- Base of a laptop cooling pad: holds the fan, legs and controls, admits air from below, and stands at 3° on four 30 × 10 × 2 mm feet.
- Datum: pad centre, underside. Pad plan 444 mm wide at the waist, 354.5 deep.
- Motor: ∅40 base at height 4.5, three M2 holes on a 13 mm radius. A ∅190 duct lands around it at 2.5. No opening to the fan over 10 mm.
- Upper shell: ten bosses for 2.9 mm screws end at height 15, at (±70, ±152), (±197, ±142), (±197, 0). Its keepers close the legs' pin seats from above, at height 9.15. Behind each leg it hangs a springy leaf, 20 × 1.5 mm, that holds the leg open; the leaf starts 4.25 mm behind the pin and reaches down to height 4.
- Light guide: underside at 17, with a groove 1.5 wide and deep, 1.85 mm in from the edge. A 5 mm LED strip stands behind it.
- Legs: 24 × 8 mm, ∅6 pins at y 124, height 6, x ±148 and ±184; 50.5 and 72.5 long. They swing 100° from flat and carry up to 100 N each.
- Circuit board: 90 × 32 mm, underside at −2, holes at (±19, 150); its controls face rearward: USB-A socket at x −33, height 3.2; ∅6 knob shaft at x 33, height 6.1; two ∅6.5 buttons at x ±8, height 3.6.
- 60,000 a year.

The shell is injection-moulded ABS with 2.5 mm walls. Most features open along the pull; only the rear ports need a slide.

- **Air:** eight spokes and six rings span the intake. The widest gap is 8.25 mm, under the 10 mm limit. The motor sits on a raised seat in the closed centre.
- **Legs:** the pin seats open upward, so the legs drop in. The slot's rear edge lies 5.1 mm behind the pin and stops the leg at 100°. Two bumps in each pocket, about 23.6 mm apart, pinch the 24 mm folded leg end.
- **Controls:** a bay hangs 10 mm below the underside at the rear, where the 3° slope leaves room. Its bosses and rails carry the board.
- **Edge:** a tongue 1.2 mm wide and high enters the guide's groove with 0.15 mm play each side. A thin wall behind it carries the LED strip.
- **Joint:** hollow towers rise to 15 mm and hide the screw heads.

The part in CadQuery (millimetres):

```python
"""Lower shell."""

import math
import cadquery as cq

WALL, DRAFT, PLAY = 2.5, 1, 0.15
DEPTH, WAIST, SIDE_R, CORNER_R = 354.5, 444, 600, 20
CORNER = (197, 136)
TILT, LIFT = 3, 10.3  # on the feet, legs folded
GUIDE_Z = 17
EDGE = 2
LIP = 1.2
TUB = 14
CASE_SCREWS = [(s * x, y) for s in (-1, 1) for x, y in ((70, -152), (197, -142), (197, 0), (197, 142), (70, 152))]
BOSS_Z, BOSS_D, PILOT, SCREW_HOLE = 15, 6, 2.3, 3.2
RIB_AT = 115
DUCT_R = 95
SPOKES, SPOKE_W, RINGS, RING_PITCH, RING_W, CENTRE_R = 8, 5, 6, 10, 3.5, 25
MOTOR_Z = 4.5
BASE_D, MOTOR_SCREW_R, LEAD_ANGLE, WIRE_D, CLIP_GRIP = 40, 13, 45, 1.2, 0.3
LEG_W, LEG_T, PIN_D = 24, 8, 6
HINGE_Y, HINGE_Z, SWING = 124, 6, 100
LEAF_W = 20
SHORT_LEG, LONG_LEG = 50.5, 72.5  # pin to tip centre, for tilts of 9 and 13 degrees
LEGS = [(s * x, length) for x, length in ((148, SHORT_LEG), (184, LONG_LEG)) for s in (-1, 1)]
POCKET_W = LEG_W + 4 * PLAY
STOP_Y = (LEG_T / 2 - HINGE_Z * math.cos(math.radians(SWING))) / math.sin(math.radians(SWING))
FOOT_L, FOOT_W, FOOT_T = 30, 10, 2
FEET = [(x, y) for y in (-150, 150) for x in (-165, 165)]  # on the desk
BAY_W, BAY_D, BAY_Y, BAY_Z = 110, 60, 165, -10
BOARD_W, BOARD_D, BOARD_T, BOARD_Y, BOARD_Z = 90, 32, 1.6, 144.5, -2
BOARD_SCREWS = [(-19, 150), (19, 150)]
BOARD_TOP = BOARD_Z + BOARD_T
USB_AT = cq.Vector(-33, 152, BOARD_TOP + 3.6)  # parts stand by their row of pins and their axis
POT_AT = cq.Vector(33, 156.5, BOARD_TOP + 6.5)
SWITCHES = [cq.Vector(x, 157.7, BOARD_TOP + 4) for x in (-8, 8)]
SHAFT_D = 6
CAP_D = 6.5
STRIP_AT = 8.5
STRIP_W = 5
STRIP_GAP = 24
POSE = cq.Location((0, 0, LIFT), (1, 0, 0), TILT)
DESK = cq.Plane(POSE.inverse)


def outline(inset=0):
    """The case's plan."""
    x, y = CORNER
    side = WAIST / 2 + SIDE_R - math.sqrt(SIDE_R**2 - y**2)
    plan = (
        cq.Workplane()
        .moveTo(-x, -DEPTH / 2)
        .lineTo(x, -DEPTH / 2)
        .lineTo(side, -y)
        .threePointArc((WAIST / 2, 0), (side, y))
        .lineTo(x, DEPTH / 2)
        .lineTo(-x, DEPTH / 2)
        .lineTo(-side, y)
        .threePointArc((-WAIST / 2, 0), (-side, -y))
        .close()
        .val()
    )
    plan = plan.fillet2D(CORNER_R, plan.Vertices())
    return plan.offset2D(-inset)[0] if inset else plan


def slab(inset, z, height):
    """The case's plan, extruded up from z."""
    return cq.Workplane(obj=outline(inset)).toPending().extrude(height).translate((0, 0, z))


def edging(*profile):
    """A profile of (inset, height) or (inset, height, radius) corners, swept round the case."""
    section = cq.Sketch().polygon([corner[:2] for corner in (*profile, profile[0])])
    for inset, z, radius in (corner for corner in profile if len(corner) == 3):
        section = section.reset().vertices(cq.selectors.NearestToPointSelector((inset, z, 0))).fillet(radius)
    return (
        cq.Workplane(cq.Plane((0, DEPTH / 2, 0), (0, -1, 0), (-1, 0, 0)))
        .placeSketch(section.reset())
        .sweep(outline(), transition="transformed")
    )


def cones(places, bottom, top, height, z=0):
    """Upright cones that stand at z."""
    return cq.Workplane(obj=cq.Compound.makeCompound(
        [cq.Solid.makeCone(bottom, top, height, cq.Vector(x, y, z)) for x, y in places]
    ))


def flared(width, depth, height):
    """A sharp-cornered block that widens by the draft from z = 0 to height."""
    spread = 2 * abs(height) * math.tan(math.radians(DRAFT))
    return (
        cq.Workplane()
        .rect(width, depth)
        .workplane(offset=height)
        .rect(width + spread, depth + spread)
        .loft()
    )


def leg_slots():
    """The openings that the legs drop through, with the seats of their pins and room for the leaves; the rear edge stops the open leg."""
    opening = flared(POCKET_W, 2 * STOP_Y, BOSS_Z)
    seat = PIN_D / 2 + PLAY
    pin = (
        cq.Workplane("YZ", origin=(0, HINGE_Y, HINGE_Z))
        .moveTo(-seat, 0)
        .threePointArc((0, -seat), (seat, 0))
        .lineTo(seat + 0.2, LEG_T)
        .lineTo(-seat - 0.2, LEG_T)
        .close()
        .extrude(POCKET_W / 2 + WALL + 1, both=True)
    )
    leaf = flared(LEAF_W + WALL, 3 * WALL, BOSS_Z - WALL)
    slots = cq.Workplane()
    for x, _ in LEGS:
        slots = slots.add(
            opening.translate((x, HINGE_Y, 0))
            .union(pin.translate((x, 0, 0)))
            .union(leaf.translate((x, HINGE_Y + STOP_Y, WALL)))
        )
    return slots.combine()


def ports():
    """The openings in the control bay's rear wall."""
    usb = (
        cq.Workplane(origin=(USB_AT.x, BAY_Y, USB_AT.z))
        .box(15.4, 2 * (WALL + 1), 8.2)  # for a USB Type-A receptacle, plug 12.0 x 4.5
        .edges("|Y")
        .fillet(0.5)
    )
    return (
        cq.Workplane("XZ", origin=(0, BAY_Y, 0))
        .pushPoints([(POT_AT.x, POT_AT.z)])
        .circle(SHAFT_D / 2 + 0.5)
        .pushPoints([(place.x, place.z) for place in SWITCHES])
        .circle(CAP_D / 2 + 0.25)
        .extrude(WALL + 1, both=True)
        .union(usb)
    )


def tub(skin):
    """The lower shell's hull with its control bay and rear pods; skin shrinks it by a wall."""
    foot, top = TUB + 3 + 0.4 * skin, GUIDE_Z
    hull = edging((foot, skin), (foot, top), (TUB + skin, top), (TUB + 0.3 + skin, 2.7 + 0.4 * skin, 4 - skin))
    bay = (
        cq.Workplane(origin=(0, BAY_Y - BAY_D / 2, BAY_Z + skin))
        .placeSketch(cq.Sketch().rect(BAY_W - 2 * skin, BAY_D - 2 * skin).vertices().fillet(5 - skin).reset())
        .extrude(GUIDE_Z - 1 - BAY_Z, taper=-DRAFT)
        .faces("<Z")
        .edges()
        .fillet(3.5 - skin)
    )
    pods = (
        cq.Workplane(DESK)
        .workplane(offset=1.2 + 1.2 * skin)
        .pushPoints(FEET[2:])
        .slot2D(FOOT_L + 3 - 2 * skin, FOOT_W + 3 - 2 * skin)
        .extrude(18, taper=-TILT - 2 * DRAFT)
    )
    return hull.union(slab(foot, skin, top - skin)).union(bay).union(pods)


# hull, ledge with the guide's tongue, and the wall that carries the LED strip
under, top = GUIDE_Z - WALL, GUIDE_Z + STRIP_W
shell = edging((EDGE, GUIDE_Z), (EDGE + 0.1, under), (TUB + 1, under), (TUB + 1, GUIDE_Z), (STRIP_AT + 1.5, GUIDE_Z),
               (STRIP_AT + 1.4, top), (STRIP_AT + 0.1, top), (STRIP_AT, GUIDE_Z), (EDGE + LIP, GUIDE_Z),
               (EDGE + LIP, GUIDE_Z + LIP), (EDGE + 0.1, GUIDE_Z + LIP))
shell = shell.cut(
    cq.Workplane(origin=(0, DEPTH / 2 - STRIP_AT, GUIDE_Z)).box(STRIP_GAP, 4, STRIP_W, centered=(True, True, False))
)
shell = shell.union(tub(0)).cut(tub(WALL))

# seats for the feet, and floor ribs
seats = (
    cq.Workplane(DESK)
    .workplane(offset=1.2)
    .pushPoints(FEET[:2])
    .slot2D(FOOT_L + 3, FOOT_W + 3)
    .extrude(2, taper=-TILT - 2 * DRAFT)
)
recesses = (
    cq.Workplane(DESK)
    .workplane(offset=FOOT_T)
    .pushPoints(FEET)
    .slot2D(FOOT_L + 2 * PLAY, FOOT_W + 2 * PLAY)
    .extrude(-1, taper=-TILT - 2 * DRAFT)
)
ribs = (
    cq.Workplane(origin=(0, 0, WALL))
    .pushPoints([(-RIB_AT, 0), (RIB_AT, 0)])
    .rect(1.4, DEPTH)
    .extrude(3)
    .moveTo(0, -RIB_AT)
    .rect(2 * WAIST, 1.4)
    .extrude(3)
    .intersect(slab(TUB + 1.5, WALL, 3))
)
shell = shell.union(seats).cut(recesses).union(ribs)

# leg pockets with finger room, and bumps that pinch the folded tips
for x, length in LEGS:
    pocket, room = (
        cq.Workplane(origin=(x, HINGE_Y + STOP_Y - (length + 22) / 2, 0))
        .rect(POCKET_W + 2 * skin, length + 22 + 2 * skin)
        .extrude(HINGE_Z + LEG_T / 2 + skin, taper=0.6)
        for skin in (WALL, 0)
    )
    bumps = [(x + s * (POCKET_W + 1.6) / 2, HINGE_Y - length + 2) for s in (-1, 1)]
    shell = shell.union(pocket).cut(room).union(cones(bumps, 1.1, 1.4, HINGE_Z + LEG_T / 2))
shell = shell.cut(leg_slots())

# screw towers
shell = (
    shell.union(cones(CASE_SCREWS, 5.5, 5.2, BOSS_Z))
    .cut(cones(CASE_SCREWS, 3.7, 3.4, BOSS_Z - 2))
    .cut(cq.Workplane().pushPoints(CASE_SCREWS).circle(SCREW_HOLE / 2).extrude(BOSS_Z))
)

# bosses and rails under the board
height = BOARD_Z - BAY_Z - WALL
rail = flared(1.3, BOARD_D - 2, -height)
shell = (
    shell.union(cones(BOARD_SCREWS, BOSS_D / 2 + 0.1, BOSS_D / 2, height, BOARD_Z - height))
    .cut(cones(BOARD_SCREWS, PILOT / 2 - 0.1, PILOT / 2, height + 0.5, BOARD_Z - height - 0.5))
    .union(rail.translate((-(BOARD_W - 3) / 2, BOARD_Y, BOARD_Z)))
    .union(rail.translate(((BOARD_W - 3) / 2, BOARD_Y, BOARD_Z)))
    .cut(ports())
)

# motor seat, clips for the fan lead, and the grille
clips = (
    cq.Workplane(origin=((CENTRE_R + DUCT_R) / 2, 0, WALL))
    .rarray(2 * RING_PITCH, 3 * WIRE_D - CLIP_GRIP, 3, 2)
    .rect(4, WIRE_D)
    .extrude(2)
    .rotate((0, 0, 0), (0, 0, 1), LEAD_ANGLE)
)
grille = cq.Workplane().circle(DUCT_R).circle(CENTRE_R).extrude(WALL)
for k in range(1, RINGS + 1):
    radius = CENTRE_R + k * RING_PITCH
    grille = grille.cut(cq.Workplane().circle(radius + RING_W / 2).circle(radius - RING_W / 2).extrude(WALL))
grille = grille.cut(
    cq.Workplane()
    .polarArray((CENTRE_R + DUCT_R) / 2, 0, 360, SPOKES)
    .rect(DUCT_R - CENTRE_R + 2, SPOKE_W)
    .extrude(WALL)
)
shell = (
    shell.union(cones([(0, 0)], BASE_D / 2 + 2, BASE_D / 2, MOTOR_Z - WALL, WALL))
    .cut(cones([(0, 0)], BASE_D / 2 + 1, BASE_D / 2 - 1, MOTOR_Z - WALL))
    .cut(cq.Workplane().polarArray(MOTOR_SCREW_R, 0, 360, 3).circle(1.2).extrude(MOTOR_Z))
    .union(clips)
    .cut(grille)
)

result = shell
```
